Connect the back of a stainless steel 316 cathode to a terminal in the lid of an electroblotter. Current is 1.5 A; damp buffer vapour is possible.

Origin: the terminal's axis, at the level of the cathode's back. The cathode's edge lies 12.5 mm in front of the axis. Over the cathode's back runs a passage 5 mm wide and 1 mm high, open to 50.5 mm in front of the axis. The way up is a slot 5 mm wide, between a round contact head of 8.7 mm diameter and a surrounding bore of 11.3 mm, both on the axis. The terminal's face is 41 mm up and has an M4 stud, wave washer and nut.

The joint to the cathode must leave its front face flat and polished. One per unit, 300 units.

Spot welds on the back leave the front clear, so the tab is the cathode's own steel, 316. It is laser-cut from 0.5 mm annealed sheet and bent twice, with 0.3 mm inside radii; annealed 316 bears a radius of half its thickness, here 0.25 mm.

The way up sets the section. For a strip 3 mm wide, the gap between contact head and bore is about 1.1 mm. The leg stands 4.7 to 5.2 mm from the axis, which leaves 0.35 mm inside and about 0.24 mm at its outer corners.

The foot reaches 48 mm forward of the axis and so laps the cathode by 35 mm, ample for a row of welds. It fills half the height of the passage.

At the top, 41 mm up, an 8 mm eye with a 4.2 mm hole goes over the M4 stud. It lies flat, because the upper bend begins 4.4 mm from the axis, just outside the contact head's edge at 4.35 mm. With 0.5 mm radii and the leg at 4.6 mm, the bend would begin at 4.1 mm, and the head's edge would meet its inside curve about 0.07 mm too high. Some 54 mm of free strip has about 27 milliohms and loses 0.04 V at 1.5 A.

CAD program (build123d, mm):

```python
"""Cathode tab."""

from build123d import *

CATHODE_T = 2
GAP = 1.5  # between the electrodes when the lid lies on the spacers
BASE_H = 50
BASE_Z = 2
DECK_Z = BASE_Z + BASE_H
RIM_H = 2
FACE_Z = DECK_Z + RIM_H
LINER_Z = FACE_Z + GAP
BUSH_LIP_Z = 23
CUP_H = 17.5
CONTACT_HEAD_H = 2.5
NOSE_Z = LINER_Z + BUSH_LIP_Z
CONTACT_Z = NOSE_Z + CUP_H
TERMINAL_Z = CONTACT_Z + CONTACT_HEAD_H
# TAB_LEG_Y - TAB_R keeps the upper bend outside the contact head's edge, at 4.35
TAB_T, TAB_W, TAB_R, TAB_LEG_Y, TAB_FOOT_Y, EYE_D, EYE_HOLE_D = 0.5, 3, 0.3, 4.7, 48, 8, 4.2
TAB_Z = LINER_Z + CATHODE_T
TAB_H = TERMINAL_Z - TAB_Z
UP = (Align.CENTER, Align.CENTER, Align.MIN)

with BuildPart() as tab:
    with BuildSketch(Plane.YZ):
        with BuildLine():
            leg, top = -TAB_LEG_Y - TAB_T / 2, TAB_H + TAB_T / 2
            FilletPolyline((-TAB_FOOT_Y, TAB_T / 2), (leg, TAB_T / 2), (leg, top), (0, top), radius=TAB_R + TAB_T / 2)
        trace(line_width=TAB_T)
    extrude(amount=TAB_W / 2, both=True)
    with Locations((0, 0, TAB_H)):
        Cylinder(EYE_D / 2, TAB_T, align=UP)
        Hole(EYE_HOLE_D / 2)

result = tab.part
```
